Under the turret of a small bench robot hangs a home switch with bare solder tags, just above the fixed base. It has to be held up and shielded from below. Datum: turning axis, x forward, y left, heights above the base plate.

The switch's underside is at 5.2 mm. Its body covers x −38.4 to −25.6 and y −12 to −5.5, with tags on to y −15.5. Two M1.6 screws come down through it at x −35.25 and −28.75, y −10.5, and stand out 1.7 mm below. They move ±1.5 mm in y when the switch is set.

As the turret turns, screw heads 2.2 mm high pass underneath. A fixed hub of 21 mm radius is 5 mm high. A 6 mm post at 39 mm radius comes as near as (−38.8, 3.7) and (−25.1, −29.9). Loads are light. We build 600 a year.

One flat plate can be both nut and shield. The screws clamp the switch against it, and it moves with the switch when that is set.

Between the switch and the passing screw heads there are 3.0 mm. A 2 mm plate takes up the whole 1.7 mm of screw, nearly five turns of M1.6, and leaves 1.0 mm of air. The sheet is 5052-H32, laser-cut and tapped, with no bends.

The outline runs from x −40 to −21.5. At the rear it reaches y −19, about 3 mm past the tags, so that the first bit of each lead is covered too. At the front it goes on to y −23. The front edge clears the hub's rim by about a millimetre. Both ends of the post's travel stay more than 2 mm away, wherever the switch is set. All corners are rounded, since leads run past them.

The model, in build123d:

```python
"""Switch guard. x and y are from the turning axis; z = 0 is the guard's underside, 3.2 mm above the base plate."""

import math
from build123d import *

def polar(r, angle, about=(0, 0)):
    return (about[0] + r * math.cos(math.radians(angle)), about[1] + r * math.sin(math.radians(angle)))


def ring(pcd, count, start=0, about=(0, 0)):
    return [polar(pcd / 2, start + 360 * k / count, about) for k in range(count)]


BRACKET_T = 2
M1_6 = 1.6
GUARD_OUTLINE = [(-21.5, -6, 1), (-37, -6, 1), (-40, -10, 1), (-40, -16, 1), (-36, -19, 1), (-31, -19, 1), (-30, -23, 1), (-21.5, -23, 1)]
SWITCH_PITCH = 6.5
BASE_SWITCH = (-32, -10.5)
BASE_SWITCH_HOLES = ring(SWITCH_PITCH, 2, 0, BASE_SWITCH)


def rounded(corners):
    """A face through (x, y, radius) corners."""
    with BuildSketch() as face:
        points = [c[:2] for c in corners]
        turning = sum(a[0] * b[1] - b[0] * a[1] for a, b in zip(points, points[1:] + points[:1]))
        Polygon(*(points if turning > 0 else points[::-1]), align=None)
        for x, y, r in corners:
            if r:
                fillet(face.vertices().sort_by_distance((x, y, 0))[0], r)
    return face.sketch


def holes(spots, d):
    with Locations(*spots):
        Hole(d / 2)


with BuildPart() as guard:
    with BuildSketch():
        add(rounded(GUARD_OUTLINE))
    extrude(amount=BRACKET_T)
    holes(BASE_SWITCH_HOLES, M1_6)

result = guard.part
```
